We need a floor for the electrical gear of a spray vehicle, about 10 kg in all, with jolts up to 3 g. It bridges 520 mm between two crossways frame tubes, and its top lies 5 mm below theirs. A chassis rail passes 35 mm beneath that top. There is room for 125 mm to the left of the middle. On the right the tubes end at 110 mm, and the tips of the cabinet's lower lid screws, 12 mm below the tray's top, stand 110.5 mm from the middle.

Positions are right and rearward from the middle of the bay, in mm:
- cabinet, two M6 bolts: (50, −92) and (50, 242)
- motor controller, two 4.2 mm tapping screws: (−60, 49) and (−60, 231)
- belt shield, two M6 bolts: (−8, −240) and (−8, −124)
- cable bundle in a standard grommet for a 60 mm hole: (−50, −45)
- a strainer's outlet 44 mm across passes down through at (52, −175), and a hand must get at the drain cock just above, whose handle reaches 32 mm to the right and swings down past the tray

Wet, with chemical drips. 150 a year.

Ten kilograms at 3 g is about 300 N over a 520 mm span. A flat 2 mm sheet would sag, so both long edges are folded down 25 mm. The lips still clear the rail by 10 mm. Taken at mid-span, the load makes 39,000 N mm, and over roughly 740 mm³ that is 53 MPa in the lips' edges.

The tray is S235, 2 mm thick and 216 mm wide, laser-cut with all its holes and then folded twice. Its ends are plain and are welded to the frame tubes, and it is painted against the wet and the drips.

At 220 mm, flush with the tubes' ends, the right lip would be only 0.5 mm from the tips of the cabinet's lid screws, and folding and welding can use that up. The tray is therefore 2 mm narrower on each side, which leaves 2.5 mm at the screws.

M6 bolts have 6.6 mm holes, and the controller's screws cut their own thread in 3.3 mm ones. The cables have their 60 mm hole. Round the strainer I cut a window of 88 x 130 mm with 30 mm corners. It leaves 22 mm beside the outlet, 12 mm beyond the handle and more lengthways, and stays 10 mm inside the nearer lip. Downward lips also leave no rim to hold water.

The model, in CadQuery:

```python
"""Cabinet tray."""

import cadquery as cq

FRAME_TUBE = (40, 40, 2)
FRAME = FRAME_TUBE[0]
SHEET = 2
CLEAR = {4: 4.5, 6: 6.6, 8: 9, 10: 11, 16: 16.25}  # bolt holes
PILOT = 3.3
SILL_YS = (250, 660, 1220)
DECK_L = SILL_YS[2] - SILL_YS[1] - FRAME
DECK_MID = (SILL_YS[1] + SILL_YS[2]) / 2
TRAY_X, TRAY_W, TRAY_LIP = 220, 216, 25  # the width keeps the right lip 2.5 off the cabinet's lid screws
DRAIN_WINDOW = (88, 130)
SHIELD_X = 196
SHIELD_SCREWS = [(16, 700), (16, 816)]
SUMP_AT = (272, 765)
CABINET_X, CABINET_Y, CABINET = 215, 1015, (310, 200, 120)  # length, height, depth
CABINET_BOLTS, CABINET_BOLT_UP = (-CABINET[0] / 2 - 12, CABINET[0] / 2 + 12), 55  # outside the sealed room
EAR = 6  # a module's screws lie this far beyond its case
CONTROLLER, CONTROLLER_AT, GROMMET_AT, GROMMET_D = (170, 84, 56), (160, 1080), (170, 895), 60
SIDES = (-1, 1)  # left, right


def ears(size, at=(0, 0)):
    """The two screws of a module."""
    return [(at[0] + side * (size[0] / 2 + EAR), at[1]) for side in SIDES]


def rounded_block(width, height, top, radius):
    """A block along the tray, with its two long top edges rounded."""
    return (
        cq.Workplane("XY")
        .box(width, DECK_L, height, centered=(True, True, False))
        .translate((0, 0, top - height))
        .edges("|Y and >Z")
        .fillet(radius)
    )


def tray(bolt, spots, window, window_at):
    opening = (
        cq.Workplane("XY")
        .center(*window_at)
        .rect(*window)
        .extrude(-SHEET)
        .edges("|Z")
        .fillet(30)
    )
    return (
        rounded_block(TRAY_W, TRAY_LIP, 0, 2 * SHEET)
        .cut(rounded_block(TRAY_W - 2 * SHEET, TRAY_LIP - SHEET, -SHEET, SHEET))
        .cut(opening)
        .pushPoints(spots)
        .hole(CLEAR[bolt])
    )


result = (
    tray(6, [(CABINET_X + CABINET_BOLT_UP - TRAY_X, CABINET_Y + u - DECK_MID) for u in CABINET_BOLTS],
         DRAIN_WINDOW, (SUMP_AT[0] - TRAY_X, SUMP_AT[1] - DECK_MID))
    .pushPoints([(CONTROLLER_AT[0] - TRAY_X, CONTROLLER_AT[1] + u - DECK_MID) for u, _ in ears(CONTROLLER)])
    .hole(PILOT)
    .pushPoints([(SHIELD_X + x - TRAY_X, y - DECK_MID) for x, y in SHIELD_SCREWS])
    .hole(CLEAR[6])
    .pushPoints([(GROMMET_AT[0] - TRAY_X, GROMMET_AT[1] - DECK_MID)])
    .hole(GROMMET_D)
)
```
